An equipment arch over a cargo bed stands on the bed's side walls, and each side needs a foot that joins two posts to the wall. The wall is 2 mm steel sheet. It flares outward at 45 degrees to a ridge, then turns down 90 degrees into a 42 mm wide rim, with a 5 mm radius over the ridge. The posts are 40 mm square tubes with 3 mm walls, cut at 45 degrees. They stand upright on the flare about 43 mm below the ridge, 91 mm either side of the arch's middle.

Cables for one post pass down through the foot and the wall. The arch weighs 22 kg equipped, and hard bumps can put about 620 N on each foot. It must come off for repair. 400 a year.

A 2 mm wall would bend under the posts' small ends, so the foot is a 4 mm plate folded over the ridge to spread the load. It is S235, laser cut with one 90 degree bend, and the posts are welded to it. The inner bend radius is 5 mm, so it seats on the ridge without rocking.

It is 270 mm long, reaches 118 mm down the flare and 38 mm over the rim. Eight M6 screws hold it, four on each face. Screws on two faces at right angles stop it sliding either way. The lower row lies 102 mm down, about 30 mm below the posts, where a driver can reach it.

Under each post is a slot 46 mm along the slope and 30 mm across. It falls inside the tube's 34 mm bore but for its low end, which runs about 1 mm under the tube's wall. The weld lies round the tube's outside, about 3 mm further down, so the slot passes cables or drains water without cutting into the weld.

The part in FreeCAD (millimetres):

```python
"""Arch foot, drawn where it stands on the left wall: x runs outward from the bed's middle plane, y along the wall from the arch's middle, z up from the ground. The ridge, taken as a sharp corner, is at x = 510, z = 648."""

import math
import FreeCAD as App
import Part
from FreeCAD import Vector

CLEAR = {3: 3.4, 4: 4.5, 5: 5.5, 6: 6.6, 8: 9, 10: 11, 12: 13, 16: 16.4}
TUBE = 40
BED_X, KNEE_Z, FLARE, RIM_W, BED_T, BED_R = 376, 514, 134, 42, 2, 3
RIM_MID = 22
POST_SLOT = (46, 30)
ARCH_X = 500
ARCH_DEPTH = 222
ARCH_T = 2
POST_X = ARCH_X - ARCH_T - TUBE / 2
POST_Y = (ARCH_DEPTH - TUBE) / 2
FOOT_T, FOOT_L, FOOT_REACH, FOOT_LOW_ROW, FOOT_SCREWS = 4, 270, 118, 102, (-117, -39, 39, 117)


def polar(length, degrees):
    return Vector(length * math.cos(math.radians(degrees)), 0, length * math.sin(math.radians(degrees)))


RIM_TOP = Vector(BED_X + FLARE, 0, KNEE_Z + FLARE)
RIM_CENTRE = RIM_TOP + polar(RIM_MID, -45)
RIM_NORMAL = polar(1, 45)
FLARE_NORMAL = polar(1, 135)


def strip(points, t, r):
    """Section of a sheet with one bend to the right: one face runs through the three points, the metal lies to their left, r is the inner radius."""
    start, corner, end = points
    a, b = [(q - p).normalize() for p, q in ((start, corner), (corner, end))]
    left_a, left_b = Vector(-a.z, 0, a.x), Vector(-b.z, 0, b.x)
    centre = corner - (left_a + left_b) * (r / (1 + a.dot(b)))
    middle = (left_a + left_b).normalize()
    inner = [centre + way * r for way in (left_a, middle, left_b)]
    outer = [centre + way * (r + t) for way in (left_a, middle, left_b)]
    back_start, back_end = start + left_a * t, end + left_b * t
    return Part.Face(Part.Wire([
        Part.LineSegment(start, inner[0]).toShape(),
        Part.Arc(*inner).toShape(),
        Part.LineSegment(inner[2], end).toShape(),
        Part.LineSegment(end, back_end).toShape(),
        Part.LineSegment(back_end, outer[2]).toShape(),
        Part.Arc(*outer[::-1]).toShape(),
        Part.LineSegment(outer[0], back_start).toShape(),
        Part.LineSegment(back_start, start).toShape(),
    ]))


def on_rim(y):
    return RIM_CENTRE + Vector(0, y, 0)


def on_flare(y, down):
    return RIM_TOP - polar(down, 45) + Vector(0, y, 0)


CABLE_WAY = (RIM_TOP.x - POST_X) * math.sqrt(2) - FOOT_T / 2  # down the flare to the middle of a post


def screw_hole(spot, normal):
    depth = FOOT_T + 1
    return Part.makeCylinder(CLEAR[6] / 2 + 0.2, 2 * depth, spot - normal * depth, normal)


def post_slot(spot):
    """Cutter for a cable slot, long way down the flare."""
    length, width = POST_SLOT
    r = width / 2
    along, across = polar(1, 45), Vector(0, 1, 0)
    high, low = spot + along * (length / 2 - r), spot - along * (length / 2 - r)
    outline = Part.Wire([
        Part.LineSegment(low + across * r, high + across * r).toShape(),
        Part.Arc(high + across * r, high + along * r, high - across * r).toShape(),
        Part.LineSegment(high - across * r, low - across * r).toShape(),
        Part.Arc(low - across * r, low - along * r, low + across * r).toShape(),
    ])
    slot = Part.Face(outline)
    slot.translate(FLARE_NORMAL * -1)
    return slot.extrude(FLARE_NORMAL * (FOOT_T + 2))


def make_arch_foot():
    section = strip([RIM_TOP - polar(FOOT_REACH, 45), RIM_TOP, RIM_TOP + polar(RIM_W - 4, -45)], FOOT_T, BED_R + BED_T)
    section.translate(Vector(0, -FOOT_L / 2, 0))
    foot = section.extrude(Vector(0, FOOT_L, 0))
    cutters = [screw_hole(on_rim(y), RIM_NORMAL) for y in FOOT_SCREWS]
    cutters += [screw_hole(on_flare(y, FOOT_LOW_ROW), FLARE_NORMAL) for y in FOOT_SCREWS]
    cutters += [post_slot(on_flare(y, CABLE_WAY)) for y in (-POST_Y, POST_Y)]
    return foot.cut(cutters)


result = make_arch_foot()
Part.show(result)
```
